Exhaust gas from a turbocharger passes through this piece from a flange into a smaller elbow. Take the centre of the elbow's end as datum: the tube there is 82.55 mm outside with a 1.5 mm wall, in stainless 304. The flange has a socket of 100.2 mm, 3 mm deep, whose floor crosses the elbow's axis 77 mm away, tilted 8°, with its centre 0.7 mm toward the longer side. An oxygen sensor boss with an 18 mm bore stands on the skin 39 mm from the datum, 163° anticlockwise from the shorter side as seen from the flange, leaning 17° from square toward the flange. The gas is at 900 °C and 1 bar gauge; 400 a year.

Two round ends of different size, tilted 8° to each other, could call for a pressed or cast shape. A straight cone with a mitred end does the same and unrolls into a flat blank, so no tool has to be paid for by 400 pieces.

It is 1.5 mm 304 sheet, like the elbow, laser cut, rolled and seam welded. A taper of 6° a side starts flush with the tube and reaches 99.7 x 98.8 mm at the mitre, which enters the 100.2 mm socket. The seam runs down the short side, where it is about 14 mm shorter than on the long side and far from the sensor.

The sensor hole is drilled after rolling, square to the skin. At 20 mm it clears the leaning 18 mm bore, which reaches 9.9 mm from the hole's centre at the inner face.

The model, in CadQuery:

```python
"""Inlet cone."""

import math
import cadquery as cq

BURR = 0.2
WALL = 1.5
ELBOW_D = 82.55
CONE_L = 77
CONE_ANGLE = 6
CONE_MITRE = 8
SEAM_GAP = 0.2  # on the short side; the weld closes it
BUNG_D = 25
FRONT_BUNG_Z = 39
FRONT_BUNG_CLOCK = 163
FRONT_HOLE = 20


def tan(angle):
    return math.tan(math.radians(angle))


def on_cone(z, clock):
    """A place on the cone's skin; z points out of it, x upstream."""
    return (
        cq.Location((0, 0, 0), (0, 0, 1), clock)
        * cq.Location((ELBOW_D / 2 + z * tan(CONE_ANGLE), 0, z), (0, 1, 0), 90 + CONE_ANGLE)
        * cq.Location((0, 0, 0), (0, 0, 1), 180)
    )


MITRE = cq.Location((0, 0, CONE_L), (0, 1, 0), CONE_MITRE)
FRONT_PORT = on_cone(FRONT_BUNG_Z, FRONT_BUNG_CLOCK)


def turned(outline):
    return (
        cq.Workplane("XZ")
        .polyline([(d / 2, z) for d, z in outline])
        .close()
        .revolve(360, (0, 0, 0), (0, 1, 0))
    )


def with_port(shell, port, d):
    """A deburred hole through one wall."""
    hole = cq.Workplane(cq.Plane(port)).circle(d / 2).extrude(BUNG_D / 2, both=True)
    return (
        shell.cut(hole)
        .edges("%BSPLINE")
        .filter(lambda e: (e.Center() - hole.val().Center()).Length < d / 2)
        .chamfer(BURR)
    )


length = CONE_L + ELBOW_D * tan(CONE_MITRE)
wide, walls = ELBOW_D + 2 * length * tan(CONE_ANGLE), 2 * WALL * math.hypot(1, tan(CONE_ANGLE))
part = (
    turned([(ELBOW_D, 0), (wide, length), (wide - walls, length), (ELBOW_D - walls, 0)])
    .cut(cq.Workplane(cq.Plane(MITRE)).rect(2 * wide, 2 * wide).extrude(length))
    .cut(cq.Workplane("XY").box(wide, SEAM_GAP, length, centered=(False, True, False)))
)

result = with_port(part, FRONT_PORT, FRONT_HOLE)
```
